The wire of a servo motor's coils turns over the ends of the stator stack. This piece insulates each end and guides the wire there.

Heights are from the stack's end face, radii from the motor axis.
- Stack: 42 mm bore, twelve teeth 5.6 mm wide, slots from 22.1 to 34 mm along each tooth, opening 2.8 mm.
- Slot linings stand 1.5 mm out of every slot and can locate this piece.
- Each tooth takes 32 turns of 0.94 mm wire, pulled tight, which must stay between 22.1 and 34 mm. At the bore side only the first layer needs holding, and it stands 5.1 mm high.
- At one end a wiring carrier rests on this piece at a height of 8.6 mm. Three keys on it, each 18.2° long about the motor axis, reach 3 mm further down, between the outer wire guides of neighbouring teeth.
- The housing's bore is 72 mm at the carrier's end and 76 mm at the other; the piece slides in. The rotor is 41 mm across.
- 220 V, about 100 °C, flame-retardant.
- 120,000 a year, one shape for both ends.

Twelve wire guides in one piece call for injection moulding; glass-filled PA6 holds its shape under wire tension.

A 1.1 mm plate repeats the slot pattern, so the linings locate it. Over each tooth lies a half-round saddle of 2.8 mm radius, which spares the wire a sharp bend. It is hollow underneath, so its crown is also 1.1 mm and does not sink.

Two fingers, 7 mm wide, hold each coil. The inner one rises 5 mm above the plate, past the first layer. The outer one rises 7.5 mm and so reaches the carrier at 8.6 mm.

The outside is 71.4 mm, 0.3 mm a side inside the housing's 72 mm bore. A gate mark on the round rim could scrape there, so one spot has a flat 0.5 mm deep for it, with the rim filled out behind.

CAD program (CadQuery, mm):

```python
"""End insulator. One lies on each end of the stack, located by the cuffs of the liners."""

import math
import cadquery as cq

DRAFT_MOULD = 1
PUNCH_R = 0.25
TEETH = 12
STATOR_BORE = 42
TOOTH_W, TOOTH_ROOT, TOOTH_END = 5.6, 22.1, 34
SLOT_FLOOR, SLOT_OPENING, SLOT_R = 34.3, 2.8, 0.5
TOOTH_ANGLES = [(k - 0.5) * 360 / TEETH for k in range(TEETH)]  # from straight up
INSULATOR_D, INSULATOR_BORE, INSULATOR_T, INSULATOR_RIM, FINGER_W = 71.4, 42.2, 1.1, (1.2, 1.8), 7
GATE_FLAT, GATE_PAD_W = 0.5, 8  # on the insulator's rim, so that the gate's vestige stays clear of the housing's bore
FINGERS = [(TOOTH_ROOT - 0.45, 0.9, 5), (TOOTH_END + 0.65, 1.3, 7.5)]  # middle, thickness, height


def polar(r, angle):
    return r * math.cos(math.radians(angle)), r * math.sin(math.radians(angle))


def turned(point, angle):
    return polar(math.hypot(*point), math.degrees(math.atan2(point[1], point[0])) + angle)


def slot_side():
    """One side of the slot that lies along +y: from its opening, under the tooth's tip, along the flank and round to the floor."""
    sin, cos = math.sin(math.pi / TEETH), math.cos(math.pi / TEETH)
    on_tooth = [(-(TOOTH_ROOT * sin - SLOT_OPENING / 2) / cos, TOOTH_ROOT), (-TOOTH_W / 2, TOOTH_ROOT), (-TOOTH_W / 2, TOOTH_END), (-(SLOT_FLOOR - TOOTH_END * cos) / sin, TOOTH_END)]
    return [turned(point, -180 / TEETH) for point in on_tooth]


def slot(height):
    side = [(SLOT_OPENING / 2, STATOR_BORE / 2 - 1), *slot_side()]
    return (
        cq.Workplane("XY")
        .polyline(side + [(-x, y) for x, y in side[::-1]])
        .close()
        .extrude(height)
        .edges("|Z")
        .filter(lambda e: abs(e.Center().x) > SLOT_OPENING / 2 + 0.01)
        .fillet(SLOT_R)
        .edges("|Z")
        .filter(lambda e: abs(e.Center().x) < SLOT_OPENING / 2 + 0.01)
        .fillet(PUNCH_R)
    )


def slotted_ring(bore, outside, height):
    cutter = slot(height).val()
    return (
        cq.Workplane("XY")
        .circle(outside / 2)
        .circle(bore / 2)
        .extrude(height)
        .polarArray(0, 0, 360, TEETH)
        .eachpoint(lambda loc: cutter.moved(loc), combine="cut")
    )


def tooth_saddle():
    """On the tooth that lies along +y: a hollow round that the wire is drawn over, between two fingers."""
    (inner, *_), (outer, *_) = FINGERS
    saddle = (
        cq.Workplane("XZ")
        .workplane(offset=-outer)
        .moveTo(-TOOTH_W / 2, INSULATOR_T)
        .threePointArc((0, INSULATOR_T + TOOTH_W / 2), (TOOTH_W / 2, INSULATOR_T))
        .close()
        .extrude(outer - inner)
    )
    for y, thickness, height in FINGERS:
        finger = (
            cq.Workplane("XY", origin=(0, y, INSULATOR_T))
            .rect(FINGER_W, thickness)
            .extrude(height, taper=DRAFT_MOULD)
        )
        saddle = saddle.union(finger)
    return saddle


rim = (
    cq.Workplane("XY", origin=(0, 0, INSULATOR_T))
    .circle(INSULATOR_D / 2)
    .circle(INSULATOR_D / 2 - INSULATOR_RIM[0])
    .extrude(INSULATOR_RIM[1])
)
# behind the gate flat, the rim is filled out to the slot's floor
gate_pad = cq.Workplane("XY", origin=(0, SLOT_FLOOR, INSULATOR_T)).box(
    GATE_PAD_W, INSULATOR_RIM[0] / 2, INSULATOR_RIM[1], centered=(True, False, False)
)
gate_flat = cq.Workplane("XY", origin=(0, INSULATOR_D / 2 - GATE_FLAT, 0)).box(
    INSULATOR_D, INSULATOR_D, INSULATOR_D, centered=(True, False, True)
)
saddle = tooth_saddle().val()
hollow = (
    cq.Workplane("XZ")
    .workplane(offset=-TOOTH_END + 0.3)
    .slot2D(TOOTH_W, TOOTH_W - 2 * INSULATOR_T, 90)
    .extrude(TOOTH_END - TOOTH_ROOT - 0.6)
    .val()
)

result = (
    slotted_ring(INSULATOR_BORE, INSULATOR_D, INSULATOR_T)
    .union(rim)
    .union(gate_pad)
    .cut(gate_flat)
    .polarArray(0, TOOTH_ANGLES[0], 360, TEETH)
    .eachpoint(lambda loc: saddle.moved(loc), combine=True)
    .polarArray(0, TOOTH_ANGLES[0], 360, TEETH)
    .eachpoint(lambda loc: hollow.moved(loc), combine="cut")
)
```
